Design the cross beam of a patrol robot's bumper; 120 are needed a year. Measured from the beam's middle, two steel arms of 6 mm plate meet its rear face 229 mm to either side, each with an end 24 mm high, to be welded. In front it carries a rubber switching edge on a rail 744 mm long and 35 mm high, with M5 threads in its back at -300, 0 and 300 mm. The edge's lead leaves through a gland, 8 mm across and 6 mm long, at 180 mm, and must go on to the rear through a grommet for a 10 mm hole in a 2 mm wall. The robot may run into a wall with 1,000 N anywhere along the edge, in rain and road spray.

A square tube gives the edge a flat seat and the arms a flat face to weld to, and it needs only a saw and a drill jig. I take 30 × 30 × 2 mm mild steel, 736 mm long, so that the rail covers its ends by 4 mm each. Against rain and road spray the beam is painted once the arms are welded on, and cavity wax is sprayed into the tube through its open ends, which also let water out.

The edge's screws go in from behind. The front wall has three 5.5 mm holes, and the rear wall has 10 mm holes opposite them, which let the 8.5 mm heads through to bear on the inside of the front wall. At 180 mm a 10 mm hole runs through both walls for the gland, the lead and its grommet.

1,000 N in the middle gives 1,000 × 458/4 = 115 N m. With the holes there, the section modulus is about 1.4 cm³, so the stress is 82 MPa. At the edge's end, 143 mm beyond the arm's middle, the same force leaves 128 N m at the lead's hole, where the modulus is 1.34 cm³: 95 MPa. Both are far below the 235 MPa yield.

The model, in CadQuery:

```python
"""Bumper beam."""

import cadquery as cq

CLEAR = {2: 2.4, 3: 3.4, 4: 4.5, 5: 5.5, 6: 6.6, 8: 9, 10: 11}  # ISO 273 clearance holes
BUMPER_L = 744
BEAM = 30
EDGE_SCREW_X = (-300, 0, 300)
TUBE_WALL = 2
TUBE_R = 3
BEAM_L = BUMPER_L - 8
EDGE_LEAD_X = 180
EDGE_LEAD_D = 10


def square_tube(size, length):
    outer = cq.Workplane("XY").box(length, size, size).edges("|X").fillet(TUBE_R)
    bore = size - 2 * TUBE_WALL
    inner = cq.Workplane("XY").box(length, bore, bore).edges("|X").fillet(TUBE_R - TUBE_WALL)
    return outer.cut(inner)


screws = [(x, 0) for x in EDGE_SCREW_X]
front = cq.Workplane("XZ", origin=(0, -BEAM / 2, 0))
back = cq.Workplane("XZ", origin=(0, BEAM / 2, 0))

result = (
    square_tube(BEAM, BEAM_L)
    .cut(front.pushPoints(screws).circle(CLEAR[5] / 2).extrude(-TUBE_WALL))
    .cut(back.pushPoints(screws).circle(EDGE_LEAD_D / 2).extrude(TUBE_WALL))  # for the screws' heads
    .cut(back.center(EDGE_LEAD_X, 0).circle(EDGE_LEAD_D / 2).extrude(BEAM))
)
```
